Two halves together wall in the gears under a welding turntable; that makes 800 halves a year, and one shape should serve both sides. The datum is the table's axis on the steel deck they stand on, x right, y rearward, z up. The deck ends in front at y −130. The gear is 261 mm over its teeth, from z 14.3 to 39.3, and needs grease from outside now and then. Its pinion, 57 mm over the teeth, stands at (−104.3, 111.9). A flat copper ring, 146 to 190 mm in radius, turns overhead at z 49.3, under the table's face at z 53.3. Nuts under the table sweep round everything outside a radius of 193 mm, and brush leads hang in front, with their backs at y −140. The walls have to stop fingers and spatter and carry no load.

The wall has to pass between the pinion and the circle of the nuts, which leaves little room at one corner. Each half is a strip of 2 mm DC01, laser cut and bent four times, then stitch welded to the deck along its side and rear. In front it hangs free out to about x 70, up to 5 mm ahead of the deck's edge.

A bevel at the rear corner clears the pinion's teeth by about 3 mm, while the outside stays within 191 mm of the axis. The side stands at x 154. The front wall at y −137 clears the gear by 4.5 mm and keeps about 3 mm off the brush leads.

The strip is 45 mm high and ends 4.3 mm below the copper ring. The middle of the front wall stands inside the ring, 8.3 mm below the table. The ring's edge lies up to 9 mm ahead of it, so a slim fingertip can come up between them and over the wall to the gear: there the wall as drawn doesn't stop fingers. Out to x 40 the front wall must grow by 4 mm at both its upper and its lower edge. It then ends at z 49, still lower than the ring and 4.3 mm below the table; at the bottom it hangs down ahead of the deck, and the strip can still be turned over. An 8 mm hole at mid-height faces the gear's teeth for greasing. Because it lies in the middle, the strip can be turned over for the other side, so one blank and one bending sequence make both halves. They meet with a 0.5 mm seam.

The model, in CadQuery:

```python
"""Gear guard. The right half of the wall round the table's gears.

The origin is on the table's axis at the strip's mid-height, 22.5 mm above the deck.
"""

import cadquery as cq

SHEET_T, SHEET_R = 2, 2
GEAR_GUARD_X, GEAR_GUARD_REAR, GEAR_GUARD_FRONT, GEAR_GUARD_H = 154, 162, -137, 45
GEAR_GUARD_BEVEL_X, GEAR_GUARD_BEVEL_Y = 100, 111
GEAR_GUARD_FLAT, GEAR_GUARD_CORNER, GEAR_GUARD_SEAM, GREASE_HOLE_D = 48, -108, 0.5, 8

seam = GEAR_GUARD_SEAM / 2
wall = [(seam, GEAR_GUARD_FRONT), (GEAR_GUARD_FLAT, GEAR_GUARD_FRONT), (GEAR_GUARD_X, GEAR_GUARD_CORNER), (GEAR_GUARD_X, GEAR_GUARD_BEVEL_Y), (GEAR_GUARD_BEVEL_X, GEAR_GUARD_REAR), (seam, GEAR_GUARD_REAR)]
part = (
    cq.Workplane("XY")
    .polyline(wall)
    .close()
    .extrude(GEAR_GUARD_H / 2, both=True)
    .edges("|Z and (not <X)")
    .fillet(SHEET_R + SHEET_T)
    .faces("|Z or <X")
    .shell(-SHEET_T)
)
grease_hole = cq.Workplane("YZ").circle(GREASE_HOLE_D / 2).extrude(GEAR_GUARD_X + SHEET_T)

result = part.cut(grease_hole)
```
